- A coloured plate that decorates the outside of a toy robot's right thigh.
- Datum: the thigh's flat parting plane. Heights are from the floor; x runs backward from the front leg pivot.
- The thigh's skin bulges outward from that plane, with rounded sections. Height, x range and greatest depth in mm: 130, -26 to 30, 26; 150, -22 to 33, 22; 172, -18 to 34, 18; 188, -13 to 31, 15; 196, -7 to 26, 11.
- The skin is 2 mm thick, with two 2.56 mm holes square to the plane, at x 6, height 152, and x 8, height 182.
- The forearm swings past: stand out no more than 10 mm.
- Children pick at edges; the plate must stay on.
- 50,000 a year.

The plate has to look like part of the thigh, so its back follows the skin at 0.15 mm and its face follows it at 3.6 mm. That stands out clearly, and leaves the forearm plenty of room.

The outline is 40 mm wide and 50 mm high, from 139 to 189 mm, with 3 mm corners. It narrows toward the top as the thigh does.

Two 2.5 mm pegs fit the holes with 0.06 mm of play. They reach about 4 mm below the skin, so they pass right through the wall and give solvent cement a hold. Being 30 mm apart, they also stop the plate from turning.

It is injection-moulded in ABS. The pegs stand along the mould's pull, so no slide is needed.

The model, in CadQuery:

```python
"""Right hip trim."""

from math import cos, dist, hypot, pi, radians, sin, sqrt, tan
import cadquery as cq

DRAFT = 0.7
SLOPE = tan(radians(DRAFT))
# Rows of the thigh: y, x0, x1, front
THIGH = [(117, -27, 27, 28), (130, -26, 30, 26), (150, -22, 33, 22), (172, -18, 34, 18), (188, -13, 31, 15), (196, -7, 26, 11), (199, 1, 18, 5)]
CREST, POWER = 0.5, 2.6
HIP_TRIM = [(-18, 144), (-12, 139), (15, 139), (22, 144), (20, 189), (-3, 189), (-11, 183)]
HIP_TRIM_PEGS = [(6, 152), (8, 182)]
UNDER, OVER, FOOT = 0.15, 3.6, 3


def totals(steps):
    """The distance run at the start and after each step."""
    run = [0]
    for step in steps:
        run.append(run[-1] + step)
    return run


def passed(run, s):
    """How many of the distances in run lie at or before s."""
    return sum(r <= s for r in run)


def even(rows, count):
    """Rows at even steps, on curves that pass through the given ones and never overshoot them."""
    steps = [hypot(b[0] - a[0], max(abs(v - u) for u, v in zip(a[1:], b[1:]))) for a, b in zip(rows, rows[1:])]
    rates = [[(v - u) / h for u, v in zip(a, b)] for a, b, h in zip(rows, rows[1:], steps)]
    slopes = [rates[0], *([2 * p * q / (p + q) if p * q > 0 else 0 for p, q in zip(a, b)] for a, b in zip(rates, rates[1:])), rates[-1]]
    run, out = totals(steps), []
    for i in range(count):
        s = i * run[-1] / (count - 1)
        k = min(passed(run, s), len(steps)) - 1
        h, t = steps[k], (s - run[k]) / steps[k]
        out.append([(1 + 2 * t) * (1 - t) ** 2 * a + t * (1 - t) ** 2 * h * p + t * t * (3 - 2 * t) * b + t * t * (t - 1) * h * q
                    for a, b, p, q in zip(rows[k], rows[k + 1], slopes[k], slopes[k + 1])])
    return out


def section(y, x0, x1, depth, lean, tilt):
    """Points of half the outline of the thigh at height y. It leans in from the parting plane, and tilts for the draft of the ends."""
    crest, fine = x0 + CREST * (x1 - x0), []
    for k in range(201):
        turn = pi / 2 * (1 - cos(k * pi / 200))
        edge = x0 if k < 100 else x1
        rise = abs(sin(turn)) ** (2 / POWER) if 0 < k < 200 else 0
        reach = (edge - crest) * (1 - min(lean * depth / abs(edge - crest), 0.5) * rise)
        fine.append((crest + reach * abs(cos(turn)) ** (2 / POWER), y + tilt * depth * rise, depth * rise))
    run = totals(dist(a, b) for a, b in zip(fine, fine[1:]))
    spots = [(passed(run, s) - 1, s) for s in (run[-1] * k / 24 for k in range(1, 24))]
    return [fine[0], *(tuple(u + (v - u) * (s - run[i]) / (run[i + 1] - run[i]) for u, v in zip(fine[i], fine[i + 1])) for i, s in spots), fine[-1]]


def body(lift):
    """The front half of the thigh, grown by lift."""
    fine = even(THIGH, 601)
    for _ in range(2):
        fine = [[sum(column) / len(column) for column in zip(*fine[k - w:k + w + 1])] for k in range(601) for w in [min(k, 600 - k, 16)]]
    stations, low, high = [list(row) for row in fine[::20]], fine[0][0], fine[-1][0]

    # The low end is open, so the form runs on there
    fine += [[low - k / 10, *fine[0][1:]] for k in range(1, 70)]
    start, stop = low + lift / 2, high + lift
    for row in stations:
        row[0] = start + (row[0] - low) * (stop - start) / (high - low)
        near = [(r, sqrt(max(lift ** 2 - (r[0] - row[0]) ** 2, 0))) for r in fine if abs(r[0] - row[0]) < lift + 1e-6]
        row[1] = min(r[1] - gap for r, gap in near)
        row[2] = max(r[2] + gap for r, gap in near)
        row[3] = max(r[3] + gap for r, gap in near)

    grid = []
    for k, row in enumerate(stations):
        a, b = stations[max(k - 1, 0)], stations[min(k + 1, len(stations) - 1)]
        steep = min(hypot(1, max(abs(b[1] - a[1]), abs(b[2] - a[2])) / (b[0] - a[0])), 4)
        points = section(*row, tan(radians(1.5)) * steep, SLOPE * (low + high - 2 * row[0]) / (high - low))
        grid.append([cq.Vector(*p) for p in points])

    skin = cq.Face.makeSplineApprox(grid, tol=0.06, minDeg=3)
    edges = sorted(skin.Edges(), key=lambda e: abs(e.Center().z))
    rims, ends = edges[:2], edges[2:]
    chords = [cq.Edge.makeLine(e.startPoint(), e.endPoint()) for e in ends]
    loops = [[rims[0], chords[0], rims[1], chords[1]], *zip(ends, chords)]
    flats = [cq.Face.makeFromWires(cq.Wire.assembleEdges(loop)) for loop in loops]
    return cq.Solid.makeSolid(cq.Shell.makeShell([skin, *flats])).fix()


def height(solid, x, y):
    """How far a half body stands from the parting plane at a spot."""
    line = cq.Edge.makeLine(cq.Vector(x, y, 0), cq.Vector(x, y, 60))
    return max(v.Z for v in line.intersect(solid).Vertices())


def make_left_hip_trim():
    # A plate that follows the thigh, between two heights above its face
    outline = cq.Sketch().polygon([*HIP_TRIM, HIP_TRIM[0]]).vertices().fillet(3)
    plate = (
        cq.Workplane("XY", origin=(0, 0, FOOT))
        .placeSketch(outline)
        .extrude(60 - FOOT, taper=DRAFT)
        .intersect(cq.Workplane(obj=body(OVER)))
        .cut(cq.Workplane(obj=body(UNDER)))
    )

    # Pegs under the trim
    lift, into = (UNDER + OVER) / 2, 4
    under = body(lift)
    for x, y in HIP_TRIM_PEGS:
        z0 = height(under, x, y) - lift - into
        peg = cq.Workplane("XY", origin=(x, y, z0)).circle(2.5 / 2).extrude(60 - z0).intersect(cq.Workplane(obj=under))
        plate = plate.union(peg)
    return plate


result = make_left_hip_trim().mirror("XY")
```
